This piece closes the gear train of one wheel of a toy robot, carries the axle's outer bush and fixes the drive in the robot's base. Coordinates: x fore-aft, z above the floor, y outward from the middle plane, in mm.
- Case rim at y 22.5, with 2 mm dowels, 3 high, at (x, z) = (13.4, 45.2) and (−12.3, 16.6). Three 2 mm tapping screws hold the lid to it at (18.2, 39), (−18.3, 39.8) and (15.5, 12.3).
- Axle at (0, 39); bush 7 × 3 at y 32 to 35, loaded by up to 9 N from wheel and gear together.
- Gear pins, 2 mm, end at y 22.9 at (−0.6, 19.4) and y 24.5 at (−8.9, 29.5). The first gear's top is at y 19.2.
- Output gear's hub, 6.6 mm, runs along the axle to y 31.85. Motor shaft, 2 mm, ends at y 22.95 at (10, 24).
- Encoder board, 1 mm thick, stands against stops at x 18.2, from z 16 to 32, in a window of the case's side wall that is open at the rim. Its lead leaves at z 28.9.
- Base: side wall's inner face y 34, with a 9.9 mm opening round the axle. Screws of 2.3 mm run along x at y 29, z 16.5 and 47.5; their bosses end 1.03 from x = 0.
- Wheel's back: y 36.2.
- Wheel torque 0.097 N m.
- The same piece must fit left and right: 200,000 a year.

The bush sits 9.5 mm outside the case's rim, so the lid is a 1.1 mm ABS plate with a long boss. The boss is 9.55 mm across, passes through the base's wall and ends 0.3 mm short of the wheel. The bush is pressed in from the gears' side against a 0.9 mm lip.

One dowel enters a round hole and the other a slot that points at the first. That fixes the gear centres without fighting the moulding's shrinkage. A post over the first pin leaves its gear 0.15 mm of float.

The wheel's torque comes out at two lugs 31 mm apart, 3.1 N each. They are 2 mm thick and centred on x = 0, so the lid suits either side. Their screw holes are forks, open outward, which the mould draws without a slide. Two thin ribs beside the boss stop 0.3 mm from the base's wall and centre the drive.

The part in FreeCAD (millimetres):

```python
"""Gear lid. Closes a gear train and carries the outer bush. Two dowels set it to the case, and its lugs fix the drive in the base."""

import math
import FreeCAD as App
import Part
from FreeCAD import Vector

VIA = "via"  # marks a point that a curve passes through; the other points of an outline are corners
WALL = 1.5
DRAFT = 1.0
RIB_DRAFT = 0.5
CLEAR_D = 2.6
SMALL_CLEAR = 2.3
SMALL_BOSS = 4.2
AXLE_Z = 39
BASE_X = 35.5
MODULE = 0.5
MESH_PLAY = 0.05
TEETH = ((10, 36), (12, 40), (12, 40))
CENTRES = [MODULE * sum(stage) / 2 + MESH_PLAY for stage in TEETH]
AXLE_AT, MOTOR_AT, FIRST_ANGLE = (0, AXLE_Z), (10, 24), 203.5
FIRST_AT = (MOTOR_AT[0] + CENTRES[0] * math.cos(math.radians(FIRST_ANGLE)), MOTOR_AT[1] + CENTRES[0] * math.sin(math.radians(FIRST_ANGLE)))
SECOND_ANGLE = math.atan2(AXLE_Z - FIRST_AT[1], -FIRST_AT[0]) + math.acos(math.dist(FIRST_AT, AXLE_AT) / 2 / CENTRES[1])
SECOND_AT = (FIRST_AT[0] + CENTRES[1] * math.cos(SECOND_ANGLE), FIRST_AT[1] + CENTRES[1] * math.sin(SECOND_ANGLE))
BULKHEAD, LID = (13.55, 14.65), (22.5, 23.6)
LEVELS = ((15.5, 17), (17.3, 19.1), (19.7, 22))  # faces of the three stages
GEAR_FLOAT = 0.15
CASE_INSIDE = ((19.6, 15.5), (19.6, 40), (10.2, 50.3), (-10.2, 50.3), (-20.3, 39), (-20.3, 24), (-8, 9.3), (10, 9.3), (16.2, 11))
CASE_WALL = 1.1
LID_SCREWS = ((18.2, 39), (-18.3, 39.8), (15.5, 12.3))
PIN_D, PIN_L, PIN_PLAY = 2, 10, 0.05
PINS = ((FIRST_AT, 12.9), (SECOND_AT, 14.5))  # from this y; each lies shut in between case and lid
DOWELS = ((13.4, 45.2), (-12.3, 16.6))
DOWEL_D = 2
DOWEL_PLAY = 0.1
BUSH_D = 7
BUSH_L = 3
BUSH_Y = (11.6, 32)
BUSH_LIP = 0.9
AXLE_D = 4
AXLE_BOSS_D = 9.6
LUG_Y, LUG_Z, LUG_W, LUG_T = 29, (16.5, 47.5), 7, 2  # two forked lugs on each lid, for the screws into the base
ENCODER_BOARD_X = 18.2
ENCODER_L, ENCODER_T = 16, 1.0  # its board


def box_path(u0, u1, v0, v1):
    return ((u0, v0), (u1, v0), (u1, v1), (u0, v1))


def widened(path, by):
    """The outline moved outward by so much."""
    turn = math.copysign(1, sum(a[0] * b[1] - b[0] * a[1] for a, b in zip(path, (*path[1:], path[0]))))
    out = []
    for a, p, b in zip((path[-1], *path), path, (*path[1:], path[0])):
        m, n = (Vector(q[1] - o[1], o[0] - q[0], 0).normalize() * turn for o, q in ((a, p), (p, b)))
        shift = (m + n) * (by / max(1 + m.dot(n), 0.4))
        out.append((p[0] + shift.x, p[1] + shift.y))
    return tuple(out)


def rounded(path, radius):
    """A polygon with round corners."""
    out = []
    for a, p, b in zip((path[-1], *path), path, (*path[1:], path[0])):
        at = Vector(*p)
        m, n = (Vector(*a) - at).normalize(), (Vector(*b) - at).normalize()
        half = m.getAngle(n) / 2
        s, e = at + m * (radius / math.tan(half)), at + n * (radius / math.tan(half))
        v = at + (m + n).normalize() * (radius / math.sin(half) - radius)
        out += [(s.x, s.y), (v.x, v.y, VIA), (e.x, e.y)]
    return tuple(out)


def runs(path):
    """The stretches of an outline, from corner to corner."""
    first = next(k for k, p in enumerate(path) if len(p) == 2)
    ring, out = (*path[first:], *path[:first + 1]), [[path[first]]]
    for p in ring[1:]:
        out[-1].append(p[:2])
        if len(p) == 2:
            out.append([p])
    return out[:-1]


def wire(path, y=0.0):
    """The outline (x, z) at that y: lines, and arcs through one point."""
    stretches = [[Vector(u, y, v) for u, v in run] for run in runs(path)]
    return Part.Wire([Part.LineSegment(*s).toShape() if len(s) == 2 else Part.Arc(*s).toShape() for s in stretches])


def prism(path, y0, y1, draft=0.0):
    """The outline drawn from y0 to y1; with draft it narrows on the way."""
    if not draft:
        return Part.Face(wire(path, y0)).extrude(Vector(0, y1 - y0, 0))
    end = widened(path, -abs(y1 - y0) * math.tan(math.radians(draft)))
    return Part.makeLoft([wire(path, y0), wire(end, y1)], True, True)


def rod(start, way, d, length, draft=0.0):
    """A pin of diameter d at its start; with draft it narrows on the way."""
    start, way = Vector(*start), Vector(*way)
    end = d / 2 - length * math.tan(math.radians(draft))
    return Part.makeCone(d / 2, end, length, start, way) if draft else Part.makeCylinder(d / 2, length, start, way)


def post(x, z, d, y0, y1, draft=0.0):
    return rod((x, y0, z), (0, y1 - y0, 0), d, abs(y1 - y0), draft)


def lead_in(x, z, d, mouth, way, size=0.3):
    """The chamfer at the mouth of a hole that runs along y, that way."""
    return post(x, z, d + 2 * size + 0.2, mouth - way * 0.1, mouth + way * (size + 0.1), 45)


def bush_seat(mouth, way):
    """A bush's seat from its mouth, that way: a lead-in, the bore, and the axle's way through the lip."""
    return [post(*AXLE_AT, BUSH_D + 0.3, mouth - way * 0.1, mouth + way * 0.5, 20), post(*AXLE_AT, BUSH_D, mouth - way * 0.1, mouth + way * BUSH_L),
            post(*AXLE_AT, AXLE_D + 1, mouth, mouth + way * (BUSH_L + 2))]


under, over = LID
mouths, (near, far) = (LEVELS[1][1] + 0.1 + GEAR_FLOAT, under), DOWELS
lid = prism(rounded(widened(CASE_INSIDE, CASE_WALL), 2.5), under, over)
parts = [post(*AXLE_AT, AXLE_BOSS_D - 0.05, BUSH_Y[1] + BUSH_L + BUSH_LIP, over - 0.5, -RIB_DRAFT)]
parts.append(post(*FIRST_AT, SMALL_BOSS, under + 0.5, mouths[0], DRAFT))
cap = PINS[1][1] + PIN_L + 0.1
parts += [post(*SECOND_AT, 4, over - 0.5, cap + 0.45), post(*SECOND_AT, 4, cap + 0.45, cap + 0.95, 45)]
parts.append(prism(box_path(-0.5, 0.5, AXLE_Z - 6.3, AXLE_Z + 6.3), BASE_X - WALL - 0.3, over - 0.5, -RIB_DRAFT))  # these ribs centre the drive between the base's walls
for z in LUG_Z:
    lug = prism(box_path(-LUG_T / 2, LUG_T / 2, z - LUG_W / 2, z + LUG_W / 2), LUG_Y + 2.6, over - 0.5, -RIB_DRAFT)
    fork = [rod((-3, LUG_Y, z), (1, 0, 0), CLEAR_D, 6), prism(box_path(-3, 3, z - CLEAR_D / 2, z + CLEAR_D / 2), LUG_Y, LUG_Y + 3, -DRAFT)]
    parts += [lug.cut(fork), prism(box_path(-3.2, 3.2, z - 0.55, z + 0.55), over + 1.8, over - 0.5, -DRAFT)]
# a tongue that shuts the encoder's window and holds the board against its stops; the lead leaves beside it
back = ENCODER_BOARD_X + ENCODER_T + 0.1
parts.append(prism(box_path(back, back + 1.35, MOTOR_AT[1] - ENCODER_L / 2 + 0.1, MOTOR_AT[1] + 2.6), under + 0.1, BULKHEAD[1] + 0.4, RIB_DRAFT))
lid = lid.multiFuse(parts).removeSplitter()

holes = [post(*MOTOR_AT, 3, 20, 25), post(*AXLE_AT, BUSH_D + 0.3, BUSH_Y[1] - 0.1, under - 1, -RIB_DRAFT)]
holes += [*bush_seat(BUSH_Y[1], 1), post(*near, DOWEL_D + DOWEL_PLAY, 20, 25)]
for (at, y), mouth in zip(PINS, mouths):
    holes += [post(*at, PIN_D + PIN_PLAY, 15, y + PIN_L + 0.1), lead_in(*at, PIN_D, mouth, 1, 0.4)]
holes += [post(x, z, SMALL_CLEAR, 20, 25) for x, z in LID_SCREWS]

# the far dowel's slot points to the near dowel
end, r = (DOWEL_D + 0.6) / 2, (DOWEL_D + DOWEL_PLAY) / 2
slot = prism(((r - end, -r), (end - r, -r), (end, 0, VIA), (end - r, r), (r - end, r), (-end, 0, VIA)), 20, 25)
slot.rotate(Vector(0, 0, 0), Vector(0, -1, 0), math.degrees(math.atan2(near[1] - far[1], near[0] - far[0])))
slot.translate(Vector(far[0], 0, far[1]))
holes.append(slot)

result = lid.cut(holes).removeSplitter()
Part.show(result)
```
